After assembly a fan wheel is balanced by hand, and this small weight is pushed on wherever the machine asks for it. It grips the inner edge of a blade, 92 mm from the axis. The blade is 0.6 mm steel, curved with radii of 17 mm on the hollow face and 17.6 mm on the back, over 80° and 88.8 mm tall. Low in the wheel a flange turns with it at a radius of 88 mm, so little may stand inward of the edge. One piece should correct no more than 85 g mm, about half of what the balance grade allows. It must stay on for years at 1,270 rpm in damp air, without glue or tools. A fan takes about three, so some 60,000 a year.

Spring strip of stainless 301, 0.4 mm thick and 5 mm wide, is blanked and bent into a clip of about 0.6 g. At a radius near 100 mm that corrects about 60 g mm, inside the 85 allowed.

The long leg follows the blade's back over 70°. It is formed to 17.48 mm against the blade's 17.6, so it lies on under tension. A loop passes round the inner edge and stands about 2.5 mm inward, clear of the flange. Spin pushes the clip outward with about 1 N, which seats the loop on the edge instead of pulling it off.

The short leg presses on the hollow face. A barb 1.6 mm wide is cut free from its foot and bent up 30°, pointing the way the clip would come off, so any movement off the blade makes it bite. The foot's end is turned away as a lead-in for pushing on by hand.

The part in CadQuery (millimetres):

```python
"""Balance clip. Its long leg lies on a blade's back; the short one drives a barb, which points along the way off, into the hollow face.

The origin is the centre of the blade's curve, not the wheel's axis; x points to the blade's middle, and z runs along the blade.
"""

from math import copysign, radians
import cadquery as cq

BLADE_T = 0.6
BLADE_R = 17
BLADE_SWEEP = 80
CLIP_T, CLIP_W, CLIP_R, CLIP_SWEEP = 0.4, 5, 1.6, 70
CLIP_LOOP, CLIP_NOSE = 205, 0.5
CLIP_LEG = [(2.9, 41), (5, 45), (1.5, 0)]  # the short leg, its foot and lead-in: lengths, and the bend after each
BARB_W, BARB_L, BARB_ANGLE, BARB_ROOT, BARB_SLOT = 1.6, 1, 30, 1, 0.5  # lanced from the foot
BARB_BEND = radians(BARB_ANGLE) * (CLIP_R + CLIP_T / 2)
CLIP_BACK = BLADE_R + BLADE_T - 0.12  # both legs and the barb are drawn into the blade that they grip


def barb_outline(start, grow=0):
    """The barb in the flat, as corners (along, across): parallel up to start, then pointed."""
    half, tip, end = BARB_W / 2 + grow, 0.15 + grow, start + BARB_L + grow
    return [(0, -half), (start, -half), (end, -tip), (end, tip), (start, half), (0, half)]


def barb():
    """Rooted at x = 0, and bent up out of a strip that lies under z = 0."""
    bend = (
        cq.Workplane("YZ")
        .moveTo(0, -CLIP_T / 2)
        .rect(BARB_W, CLIP_T)
        .revolve(BARB_ANGLE, (0, CLIP_R), (-1, CLIP_R))
    )
    point = (
        cq.Workplane("XY")
        .polyline(barb_outline(0)[1:-1])
        .close()
        .extrude(-CLIP_T)
        .rotate((0, 0, CLIP_R), (0, -1, CLIP_R), BARB_ANGLE)
    )
    return bend.union(point)


def turn(radius, angle):
    """The move along an arc, to the left if angle is positive."""
    r = copysign(radius, angle)
    return cq.Location((0, r, 0), (0, 0, 1), angle) * cq.Location((0, -r, 0))


def beside(place, offset):
    """The point at offset to the left of a place on the path."""
    return (place * cq.Location((0, offset, 0))).toTuple()[0][:2]


# The path, as arcs that each run on into a straight: radius, angle, length
runs = [(CLIP_BACK, CLIP_SWEEP, CLIP_NOSE), (CLIP_R, CLIP_LOOP, CLIP_LEG[0][0])]
for (_, angle), (length, _) in zip(CLIP_LEG, CLIP_LEG[1:]):
    runs.append((CLIP_R + CLIP_T, -angle, length))

heading = BLADE_SWEEP / 2 - CLIP_SWEEP + 90
places = [cq.Location((0, 0, 0), (0, 0, 1), heading) * cq.Location((0, -CLIP_BACK, 0))]
for radius, angle, length in runs:
    start = places[-1]
    end = start * turn(radius, angle)
    places += [start * turn(radius, angle / 2), end, end * cq.Location((length, 0, 0))]

inner = [beside(place, 0) for place in places]
outer = [beside(place, -CLIP_T) for place in places]

# Out along the inner face of the strip, and home along the outer one
outline = cq.Workplane("XY").moveTo(*inner[0])
for i in range(0, len(inner) - 1, 3):
    outline = outline.threePointArc(inner[i + 1], inner[i + 2]).lineTo(*inner[i + 3])
outline = outline.lineTo(*outer[-1])
for i in reversed(range(0, len(outer) - 1, 3)):
    outline = outline.lineTo(*outer[i + 2]).threePointArc(outer[i + 1], outer[i])
clip = outline.close().extrude(CLIP_W)

foot_start, foot_end = cq.Vector(*inner[8]), cq.Vector(*inner[9])
back = (foot_start - foot_end).normalized()
root = cq.Plane(
    origin=foot_end + back * BARB_ROOT + cq.Vector(0, 0, CLIP_W / 2),
    xDir=back,
    normal=back.cross(cq.Vector(0, 0, 1)),
)
slot = cq.Workplane(root).polyline(barb_outline(BARB_BEND, BARB_SLOT)).close().extrude(-CLIP_T)
point = cq.Workplane(obj=barb().val().moved(root.location))

result = clip.cut(slot).union(point)
```
